A motor-driven screw raises and lowers the head of a rotary evaporator. If the head comes down on a hand, the nut must rise off its seat instead of driving the head on. Heights are from the seat, the top of a fixed steel bridge.

- Screw: stainless, 12 x 2 thread, 240 rpm. The thread must hold the load without power.
- Bridge: 10 mm thick, with a 17.4 mm hole on the screw's axis. The carriage stops against its underside.
- Two posts with 6 mm shoulders stand 9.2 mm to each side and 9.2 mm behind the axis. Their heads are 100 mm up. They keep the nut from turning against 0.5 N m.
- The nut must be free to rise 90 mm and find its way back into the hole.
- Load: 150 N down on the seat. At its rated torque the motor can press it up against the post heads with 570 N.
- Greased once, in damp air.
- Make 1,000 a year.

The nut must sit firmly under load yet leave its seat freely, so it is a flange that only rests on the bridge, with a spigot to centre it.

The flange is 10 mm thick, which leaves the 90 mm of rise below the post heads. At 36 mm across it takes in both posts. Their holes are 6.5 mm, loose enough to slide, and one post alone would hold the torque with 0.5 N m / 13 mm = 38 N.

The spigot is 17 mm across, 0.2 mm clear all round. It is 9 mm long, so it ends 1 mm short of the face that the carriage meets. A 1.5 mm chamfer at its end leads it back into the hole.

Flange and spigot give 19 mm of thread, or 9.5 turns. With flanks about 1 mm deep, 570 N over 9.5 x π x 11 mm² is 1.7 MPa. I chose tin bronze because a stainless nut would gall on a stainless screw. The part is round apart from two drilled holes, so it is turned.

The part in build123d (millimetres):

```python
"""Lift nut."""

from math import radians, sin, tan
from build123d import *

BRIDGE_T = 10
LEAD_D = 12
NUT_D, NUT_CHAMFER, NUT_FLANGE_D, NUT_FLANGE_H, NUT_POSTS = 17, 1.5, 36, 10, [(-9.2, 9.2), (9.2, 9.2)]
NUT_POST_HOLE = 6.5


def section(points):
    """A closed outline. (u, v) is a corner, (u, v, R) a rounded corner, (u, v, um, vm) an arc through (um, vm)."""
    marks = []
    for i, p in enumerate(points):
        here = Vector(p[:2])
        if len(p) == 3:
            a, b = ((Vector(q[:2]) - here).normalized() for q in (points[i - 1], points[(i + 1) % len(points)]))
            half = radians(a.get_angle(b)) / 2
            marks += [(here + a * p[2] / tan(half), None), (here + b * p[2] / tan(half), here + (a + b).normalized() * p[2] * (1 / sin(half) - 1))]
        else:
            marks.append((here, Vector(p[2:]) if len(p) == 4 else None))
    ends = zip(marks[-1:] + marks, marks)
    return Face(Wire([Edge.make_line(a, b) if mid is None else Edge.make_three_point_arc(a, mid, b) for (a, _), (b, mid) in ends]))


def turned(points):
    """An (r, z) outline revolved about z."""
    with BuildPart() as body:
        with BuildSketch(Plane.XZ):
            add(section(points))
        revolve()
    return body.part


def ring(outside, bore, z0, z1):
    return turned([(bore / 2, z0), (outside / 2, z0), (outside / 2, z1), (bore / 2, z1)])


with BuildPart() as nut:
    add(ring(NUT_FLANGE_D, LEAD_D, 0, NUT_FLANGE_H))
    add(ring(NUT_D, LEAD_D, 1 - BRIDGE_T, 0))
    chamfer(nut.faces().sort_by(Axis.Z)[0].outer_wire().edges(), NUT_CHAMFER)  # leads it back into the bridge
    with Locations(*NUT_POSTS):
        Hole(NUT_POST_HOLE / 2)

result = nut.part
```
